- Steers a survey drone in yaw, at the rear of a fin that hangs under the tail.
- Datum: the hinge axis, upright; z = 0 at the fin's foot, which stands on the ground.
- Hinge: a 2 mm steel wire through two knuckles on the fin, each 5.6 mm in diameter and 6 high, centred at z 30 and 125.
- The fin's hollow rear edge has a radius of 4.3 mm at z 4 and 6.0 at z 183; the fin closes the top at z 183.6.
- The fin's trailing line runs 28 mm behind the hinge at the bottom and 42 at the top.
- Horn: a 3 mm plate, its top face at z 155, glued in from the right side. Its root lies 4 to 18 mm behind the hinge and reaches 2 mm past the middle.
- Travel ±25°; up to 55 N at the horn.
- Rain, sun, grass; 100 a year.

Grass and ground are only millimetres away, so the rudder should be tough and its edges not too thin. It is sintered in PA12 and painted.

The section is a round nose about the hinge with flat flanks to a trailing edge 1.6 mm thick. The nose radius grows from 3.7 mm at the bottom to 5.4 mm at the top, which leaves about 0.6 mm to the fin at every angle, because the nose turns about its own centre. The body is solid and weighs about 40 g. It ends 4 mm above the ground, so the fin's foot touches first.

A 2.3 mm bore runs the full height for the wire. Two notches, 6.6 mm high, take the knuckles with 0.3 mm above and below, and these also hold the rudder at its height.

The horn sits in a 3.2 mm slot, so glue holds it on both faces.

The model, in FreeCAD:

```python
"""Rudder."""

import math
import FreeCAD as App
import Part
from FreeCAD import Vector

SLIP = 0.15  # play of a bonded tube or tab
GAP = 0.6  # round hatches, covers and moving surfaces
HORN_T = 3
RUDDER_Y = 1532
RUDDER_Z = (4, 183)
RUDDER_R = (3.7, 5.4)
RUDDER_TRAIL = (1560, 1574)
RUDDER_HORN_Z = 155
KNUCKLE_Z = (30, 125)
KNUCKLE = 6
HINGE_WIRE = 2


def polar(radius, degrees):
    return radius * math.cos(math.radians(degrees)), radius * math.sin(math.radians(degrees))


def brick(xs, ys, zs):
    return Part.makeBox(*(abs(b - a) for a, b in (xs, ys, zs)), Vector(min(xs), min(ys), min(zs)))


def about(middle, size):
    return middle - size / 2, middle + size / 2


def teardrop(radius, length, tail, z):
    """A control surface's section: a round nose about the origin, and flat flanks to a trailing edge that is tail thick."""
    lean = math.degrees(math.asin(radius / math.hypot(length, tail / 2)) - math.atan2(tail / 2, length))
    start = Vector(*polar(radius, 90 - lean), z)
    end = Vector(*polar(radius, lean - 90), z)
    nose = Part.Arc(start, Vector(-radius, 0, z), end).toShape()
    flanks = Part.makePolygon([end, Vector(length, -tail / 2, z), Vector(length, tail / 2, z), start])
    return Part.Wire([nose] + flanks.Edges)


sections = [teardrop(r, trail - RUDDER_Y, 1.6, z) for z, r, trail in zip(RUDDER_Z, RUDDER_R, RUDDER_TRAIL)]
rudder = Part.makeLoft(sections, True, True)
rudder.rotate(Vector(0, 0, 0), Vector(0, 0, 1), 90)

for z in KNUCKLE_Z:
    rudder = rudder.cut(brick((-10, 10), (-10, 3.6), about(z, KNUCKLE + GAP)))
rudder = rudder.cut(Part.makeCylinder((HINGE_WIRE + 0.3) / 2, RUDDER_Z[1]))
rudder = rudder.cut(brick((-10, 2 + SLIP), (0, 18.2), (RUDDER_HORN_Z - HORN_T - 0.1, RUDDER_HORN_Z + 0.1)))  # seat of the horn, open to the wire's bore

result = rudder
Part.show(result)
```
